- Front half of a robot's wrist gearbox; it holds the bearing on which the forearm rolls.
- Datum: elbow axis; x forward, y left, z up. The roll axis lies at y = 0, z = 250.
- It meets the gear case at x = 178. The turning forearm begins at x = 222.
- Its lower part hangs in a bay of the elbow housing, clear of two cheeks, whose inner faces lie at y = −71 and 135 and whose tops lie at z = 103, and of a beam below, whose top lies at z = 48.
- On the roll axis: crossed-roller bearing 120 × 150 × 16 at x = 186–202, seal of 145 mm outside at 212–219, output gear of 175.5 mm at 158–174.
- At (−15, 152.1): countershaft bearing, 32 mm outside, at 187–196. It comes pressed on its shaft, from behind, after the output gear is in.
- Tilting moment up to 1,030 N m.
- Oil must be filled, drained and read from the front.
- 2,000 a year, in oily halls.

The 1,030 N m tilting moment enters at the crossed-roller bearing, so its seat matters most. The outer ring stands 0.2 mm proud of its 15.8 mm deep seat, so that a retainer truly clamps it. Sixteen M5 threads on a 161 mm circle share the load at about 1.6 kN each.

The countershaft poses a puzzle. Its bearing reaches to 83 mm from the roll axis, but the output gear's teeth reach to 87.8. It must pass 5.5 mm off line and then step sideways. A 45 mm wide pocket behind the bearing's seat gives it that room.

Sand-cast A356 suits the mix of a thick ring above and a plain lid below. The casting lies on its joint face round one upright core. Bearing seats are bored from that face, the seal's seat from the front.

Thirteen M5 screws and two 6 mm pins join it to the case. The lid has threads for a sight glass and two plugs. The front ends at x = 220, 2 mm from the forearm.

The part in CadQuery (millimetres):

```python
"""Gear nose."""

import math
import cadquery as cq

J4_UP = 250
CENTRE = (0, 0)
J4_AT = (0, J4_UP)
STOCK = 3  # on cast faces that are machined
DRAFT = 1.2  # degrees, on patterns and in core boxes
LEAD = 0.5  # lead-in chamfer
N7 = 0.02
FLOAT, NIP = 0.02, 0.2  # play of a bearing ring that slides into place; how far one that is clamped stands out of its seat
DRILL_POINT = 140
PITCH = {3: 0.5, 4: 0.7, 5: 0.8, 6: 1, 8: 1.25, 10: 1.5, 12: 1.75, 16: 2}  # ISO 261 coarse
TAP_DRILL = {3: 2.5, 4: 3.3, 5: 4.2, 6: 5, 8: 6.8, 10: 8.5, 12: 10.2, 16: 14}
GLASS_PITCH = 1.5
CLEAR = {3: 3.4, 4: 4.5, 5: 5.5, 6: 6.6, 8: 9, 10: 11, 12: 13.5, 16: 18}  # ISO 273


def polar(r, angle, about=CENTRE):
    return about[0] + r * math.cos(math.radians(angle)), about[1] + r * math.sin(math.radians(angle))


def circle(d, count, first=0, about=CENTRE):
    return [polar(d / 2, first + 360 * k / count, about) for k in range(count)]


def below(point, distance, y):
    """The place at y that lies so far from a higher one."""
    return y, point[1] - math.sqrt(distance**2 - (y - point[0]) ** 2)


def centres(module, a, b):
    return module * (a + b) / 2


J4_MODULE = 1.5
J4_COUNTER, J4_OUTPUT = 17, 115  # teeth
CASE_FOOT = 103
CASE_FRONT = 178
NOSE_FRONT = 220
OCTAGON = [(-52, 350), (-112, 283), (-112, 211), (-48, 150), (48, 150), (112, 211), (112, 283), (52, 350)]
NOSE_OCTAGON = [(-44, 328), (-96, 279), (-96, 213), (-44, 168), (44, 168), (90, 213), (90, 279), (44, 328)]
TUB = [(-90, 232), (-90, CASE_FOOT), (-68, CASE_FOOT), (-68, 52), (132, 52), (132, 188), (106, 232)]
COUNTER_AT = below(J4_AT, centres(J4_MODULE, J4_COUNTER, J4_OUTPUT), -15)
COUNTER_SIDESTEP = 5.5  # the countershaft comes in so far off its axis, for its front bearing to pass the output gear
NOSE_TIE_SCREWS = [(s * y, z) for y, z in ((46, 339), (99, 278), (99, 218)) for s in (-1, 1)]  # from behind
NOSE_SCREWS = [(120, 182), (122, 112), (123, 62), (67, 61), (5, 62), (-58, 62), (-88, 136)]
NOSE_DOWELS = [(-102, J4_UP), (4, 78)]
J4_RING = (186, 202)  # where the crossed-roller bearing RB12016 lies
RETAINER_SCREWS = circle(161, 16, 0, J4_AT)
J4_GLASS_AT, J4_PLUGS = (62, 118), [(36, 72), (100, 170)]  # oil level, drain and filler


def at_x(x):
    return cq.Workplane("YZ", origin=(x, 0, 0))  # sketched in y, z


def polygon(corners, r):
    """A sketch with its corners rounded by r."""
    return cq.Sketch().polygon([*corners, corners[0]]).vertices().fillet(r)


def cast_prism(start, end, corners, r):
    """It has the sketch's size at its start, and tapers toward its end."""
    return at_x(start).placeSketch(polygon(corners, r)).extrude(end - start, taper=DRAFT)


def spin(x, points, profile):
    """Revolves (radius, height) corners about the X direction at each point, with heights from x."""
    tool = cq.Workplane("XZ").polyline(profile).close().revolve(360, (0, 0), (0, 1)).val()
    return at_x(x).pushPoints(points).eachpoint(lambda place: tool.moved(place), True)


def seat(x, points, d, depth):
    """A round recess."""
    return at_x(x).pushPoints(points).circle(d / 2).extrude(depth)


def fitted(x, points, d, depth):
    """A round recess with a lead-in."""
    r = d / 2
    return spin(x, points, [(0, 0), (r + LEAD, 0), (r, LEAD), (r, depth), (0, depth)])


def drilled(x, points, d, depth, mouth):
    r = d / 2
    point = r / math.tan(math.radians(DRILL_POINT / 2))
    return spin(x, points, [(0, 0), *mouth, (r, depth), (0, depth + point)])


def tapped(x, points, size, length, depth=None, fine=0):
    d = size - fine if fine else TAP_DRILL[size]
    mouth = [(size / 2, 0), (size / 2, length), (d / 2, length)]
    return drilled(x, points, d, depth or length + 3 * (fine or PITCH[size]), mouth)


def reamed(x, points, d, depth):
    return drilled(x, points, d, depth, [(d / 2 + LEAD, 0), (d / 2, LEAD)])


def octagon(share):
    return [(share * y, J4_UP + share * (z - J4_UP)) for y, z in OCTAGON]


def gear_nose_body():
    """It is parted on its joint face."""
    back = CASE_FRONT - STOCK
    sections = [
        polygon(corners, 6).moved(cq.Location(cq.Vector(0, 0, x - back)))
        for x, corners in ((back, OCTAGON), (CASE_FRONT + 2, octagon(0.998)), (NOSE_FRONT, NOSE_OCTAGON))
    ]
    return (
        at_x(back)
        .placeSketch(*sections)
        .loft(ruled=True)
        .union(cast_prism(back, 192.5, [(y, z + 1 if z == CASE_FOOT else z) for y, z in TUB], 4))
        .union(cast_prism(back, 204, [(-100, 215), (-100, 124), (-88, CASE_FOOT + 2), (20, CASE_FOOT + 2), (30, 215)], 5))
    )


def gear_nose_core():
    return spin(0, [J4_AT], [(0, 160), (82, 160), (81, 183), (72, 183), (71, 199), (66, 199), (65, 240), (0, 240)])


GEAR_NOSE_CUTS = [
    at_x(CASE_FRONT).moveTo(10, 201.5).rect(260, 313).extrude(-(STOCK + 1)),  # the milled joint face
    seat(CASE_FRONT, [J4_AT], 174, 8 + NIP),
    fitted(J4_RING[0] + NIP, [J4_AT], 150 - N7, 16 - NIP),
    seat(J4_RING[1], [J4_AT], 140, 19),
    seat(CASE_FRONT, [COUNTER_AT], 34 + 2 * COUNTER_SIDESTEP, 8 + NIP),
    fitted(J4_RING[0] + NIP, [COUNTER_AT], 32 + FLOAT, 10 - NIP),
    seat(196, [COUNTER_AT], 26, 2),
    tapped(J4_RING[0] + NIP, RETAINER_SCREWS, 5, 11.2, 12.5),
    drilled(CASE_FRONT, NOSE_SCREWS, CLEAR[5], 11, [(CLEAR[5] / 2, 0)]),
    tapped(CASE_FRONT, NOSE_TIE_SCREWS, 5, 10.5, 12),
    tapped(CASE_FRONT, [J4_GLASS_AT], 16, 18, fine=GLASS_PITCH),
    tapped(CASE_FRONT, J4_PLUGS, 8, 17),
    reamed(CASE_FRONT, NOSE_DOWELS, 6, 8),
    spin(NOSE_FRONT, [J4_AT], [(0, -8), (72.5, -8), (72.5, -LEAD), (72.5 + LEAD, 0), (0, 0)]),
    seat(188, NOSE_SCREWS, 10, 33),
    seat(191, [J4_GLASS_AT], 26, 2),
    seat(191, J4_PLUGS, 16, 2),
]

piece = gear_nose_body().cut(gear_nose_core())
for cut in GEAR_NOSE_CUTS:
    piece = piece.cut(cut)

result = piece
```
